Design the main frame of a small indoor robot, 30 a year. The datum is the floor's underside over the middle of the axle; x is right, y forward, in mm.

Bolted below:
- two drives: M4 at x ±57 and ±79, y ±18.5; 3 mm dowels at x ±68, y ±18.5
- caster: M4 at x ±18, y -178 and -202
- two skids: M6 at x ±36, y 103

Bolted above:
- deck posts: M4 at x ±84, y -32 and 100
- battery tray: M4 at x ±84, y -126 and -192
- board carrier: M4 at x ±80, y -52
- power board: M3 at x ±50, y 28 and 88

Grommets for 22 mm holes sit at (-54, -86) and (±20, -58). A switch (19.2 x 12.9 cut-out, x 58) and a socket (8.2 hole, x -58) face forward, 21 up. The wheels turn outside x ±123.

Loads: 151 N midway between axle and caster swivel; 200 N on one skid's tip, 49 below the datum, upward but leaning 30° to the rear. Dry rooms.

Everything bolts to one level, so the frame is a floor with walls folded from one sheet: 3 mm 5052, laser-cut and bent, then anodised. No tooling is needed for 30 a year.

The floor is 198 mm wide and 338 mm long. Its side walls are 33 mm high with lips out to x ±113, which leaves 10 mm to the wheels; towards the rear they drop to 25 mm without lips. Those 25 mm walls alone would carry the load at 151 x 190 / 4 / (2 x 3 x 25² / 6) = 11 MPa.

The walls stop 10 mm short of each corner, so the folds don't meet and nothing is welded. The front wall holds the switch and socket. Its inner face is 14 mm from the skids' centres, where it stiffens the floor against a landing.

Holes of 5.4 and 4.2 mm take press-in nuts and standoffs where a loose nut would be hard to hold. Dowel holes are 3.1 mm, free on the pins. Five windows open the floor. The cut edges are drawn sharp and must be broken by 0.3 mm, which the order has to say.

The part in FreeCAD (millimetres):

```python
"""Chassis. A tray with lips along its sides; origin on its underside, over the middle of the axle."""

import FreeCAD as App
import Part
from FreeCAD import Vector

M4_CLEAR = 4.5
M6_CLEAR = 6.6
CLINCH_M3, CLINCH_M4 = 4.2, 5.4  # PEM nuts and standoffs
RELIEF = 4  # how far a corner notch reaches past the bends
SHEET_CORNER = 3  # free corners of walls and lips
CHASSIS_T, FLOOR_Z, WALL_H = 3, 65, 33
CHASSIS_HALF, CHASSIS_REAR = 99, -218
CHASSIS_FRONT = 120
LIP_HALF, LIP_REAR, REAR_SIDE_H = 113, -150, 25
WALL_INSET = 2 * CHASSIS_T + RELIEF  # from a corner to the ends of its two walls
FLOOR_WINDOWS = [(-64, 58, 32, 44), (64, 58, 32, 44), (-50, -159, 40, 64), (50, -159, 40, 64), (0, -138, 40, 40)]  # x, y, sizes
GROMMET_HOLE = 22
CHARGE_GROMMET, DRIVE_LEADS_X, DRIVE_GROMMET_Y = (-54, -86), 20, -58
GROMMETS = [CHARGE_GROMMET, (DRIVE_LEADS_X, DRIVE_GROMMET_Y), (-DRIVE_LEADS_X, DRIVE_GROMMET_Y)]
PANEL_X, PANEL_Z = 58, 86  # main switch and charge socket in the front wall; PANEL_Z and FLOOR_Z are heights over the ground
ROCKER_CUT, JACK_HOLE = (19.2, 12.9), 8.2
SKIDS = [(-36, 103), (36, 103)]
BLOCK_SCREW_X = (57, 79)
BLOCK_SCREW_Y = 18.5
DOWEL_X = 68
DOWEL_CLEAR = 3.1
CASTER_Y = -190
CASTER_HOLES = (36, 24)
BATTERY_Y = -159
TRAY_SCREWS = (168, 66)
POSTS = [(x, y) for y in (-32, 100) for x in (-84, 84)]
BOARD_MARGIN = 5
CARRIER_Y = -40
CARRIER_T = 2
CARRIER_LEG_X = 80
CARRIER_FOOT_SCREW = 14
POWER_BOARD = (110, 70)
POWER_Y = 58


def grid(size_x, size_y, x=0, y=0):
    """The four corners of a hole pattern."""
    return [(x + i * size_x / 2, y + j * size_y / 2) for j in (-1, 1) for i in (-1, 1)]


def bent_section(axis, middle_line, thickness, inner_radius):
    """The section of a bent sheet. Its bends are square and run along the axis."""
    radius = inner_radius + thickness / 2
    ways = [(b - a).normalize() for a, b in zip(middle_line, middle_line[1:])]
    normals = [axis.cross(way) for way in ways]
    stations = [(middle_line[0], normals[0])]
    for i in range(1, len(middle_line) - 1):
        corner, inward = middle_line[i], ways[i] - ways[i - 1]
        centre = corner + inward * radius
        stations += [
            (corner - ways[i - 1] * radius, normals[i - 1]),
            (centre - inward.normalize() * radius, (normals[i - 1] + normals[i]).normalize()),
            (corner + ways[i] * radius, normals[i]),
        ]
    stations.append((middle_line[-1], normals[-1]))

    left = [point + normal * (thickness / 2) for point, normal in stations]
    right = [point - normal * (thickness / 2) for point, normal in stations]
    edges = [Part.makeLine(left[0], right[0]), Part.makeLine(left[-1], right[-1])]
    for side in (left, right):
        for i in range(0, len(side), 3):
            edges.append(Part.makeLine(side[i], side[i + 1]))
        for i in range(1, len(side) - 2, 3):
            edges.append(Part.Arc(side[i], side[i + 1], side[i + 2]).toShape())
    return Part.Face(Part.Wire(Part.sortEdges(edges)[0]))


def windows(rows, thickness, radius=5):
    cut_outs = []
    for x, y, size_x, size_y in rows:
        block = Part.makeBox(size_x, size_y, thickness, Vector(x - size_x / 2, y - size_y / 2, 0))
        upright = [e for e in block.Edges if abs(e.CenterOfMass.z - thickness / 2) < 0.01]
        cut_outs.append(block.makeFillet(radius, upright))
    return cut_outs


def across_sheet(edges, thickness):
    """The edges that run through a sheet, at its corners."""
    return [edge for edge in edges if abs(edge.Length - thickness) < 0.01]


def board_holes(width, height, x=0, y=0):
    return grid(width - 2 * BOARD_MARGIN, height - 2 * BOARD_MARGIN, x, y)


BLOCK_SCREWS = [(x, y) for x in BLOCK_SCREW_X for y in (-BLOCK_SCREW_Y, BLOCK_SCREW_Y)]
DOWELS = [(DOWEL_X, -BLOCK_SCREW_Y), (DOWEL_X, BLOCK_SCREW_Y)]
CASTER_SCREWS = grid(*CASTER_HOLES, 0, CASTER_Y)
FLOOR_SCREWS = grid(*TRAY_SCREWS, 0, BATTERY_Y) + [(x, CARRIER_Y + CARRIER_T - CARRIER_FOOT_SCREW) for x in (-CARRIER_LEG_X, CARRIER_LEG_X)]
POWER_SCREWS = board_holes(*POWER_BOARD, 0, POWER_Y)


def both_sides(points):
    return [(side * x, y) for side in (1, -1) for x, y in points]


t, mid = CHASSIS_T, CHASSIS_T / 2
wall_x, lip_z = CHASSIS_HALF - mid, WALL_H - mid
along_x, along_y = Vector(1, 0, 0), Vector(0, 1, 0)
wall_half = CHASSIS_HALF - WALL_INSET
side_rear = CHASSIS_REAR + WALL_INSET

ends = [(CHASSIS_REAR + mid, WALL_H), (CHASSIS_REAR + mid, mid), (CHASSIS_FRONT - mid, mid), (CHASSIS_FRONT - mid, WALL_H)]
end_walls = bent_section(along_x, [Vector(-wall_half, y, z) for y, z in ends], t, t).extrude(along_x * (2 * wall_half))
lipped = [(-LIP_HALF, lip_z), (-wall_x, lip_z), (-wall_x, mid), (wall_x, mid), (wall_x, lip_z), (LIP_HALF, lip_z)]
lipped_sides = bent_section(along_y, [Vector(x, LIP_REAR, z) for x, z in lipped], t, t).extrude(along_y * (CHASSIS_FRONT - WALL_INSET - LIP_REAR))
plain = [(-wall_x, REAR_SIDE_H), (-wall_x, mid), (wall_x, mid), (wall_x, REAR_SIDE_H)]
plain_sides = bent_section(along_y, [Vector(x, side_rear, z) for x, z in plain], t, t).extrude(along_y * (LIP_REAR - side_rear))
chassis = end_walls.multiFuse([lipped_sides, plain_sides]).removeSplitter()

corners = []
for edge in across_sheet(chassis.Edges, t):
    c = edge.CenterOfMass
    lip_end = abs(abs(c.x) - LIP_HALF) < 0.01
    wall_end = abs(c.z - WALL_H) < 0.01
    side_end = abs(c.z - REAR_SIDE_H) < 0.01 and abs(c.y - side_rear) < 0.01
    if lip_end or wall_end or side_end:
        corners.append(edge)
chassis = chassis.makeFillet(SHEET_CORNER, corners)

cuts = windows(FLOOR_WINDOWS, t)
for places, d in ((both_sides(BLOCK_SCREWS) + POSTS, M4_CLEAR), (both_sides(DOWELS), DOWEL_CLEAR), (CASTER_SCREWS + FLOOR_SCREWS, CLINCH_M4),
                  (POWER_SCREWS, CLINCH_M3), (SKIDS, M6_CLEAR), (GROMMETS, GROMMET_HOLE)):
    for x, y in places:
        cuts.append(Part.makeCylinder(d / 2, t, Vector(x, y, 0)))

panel_z = PANEL_Z - FLOOR_Z
rocker_x, rocker_z = ROCKER_CUT
cuts.append(Part.makeBox(rocker_x, t, rocker_z, Vector(PANEL_X - rocker_x / 2, CHASSIS_FRONT - t, panel_z - rocker_z / 2)))
cuts.append(Part.makeCylinder(JACK_HOLE / 2, t, Vector(-PANEL_X, CHASSIS_FRONT - t, panel_z), along_y))

result = chassis.cut(cuts)
Part.show(result)
```
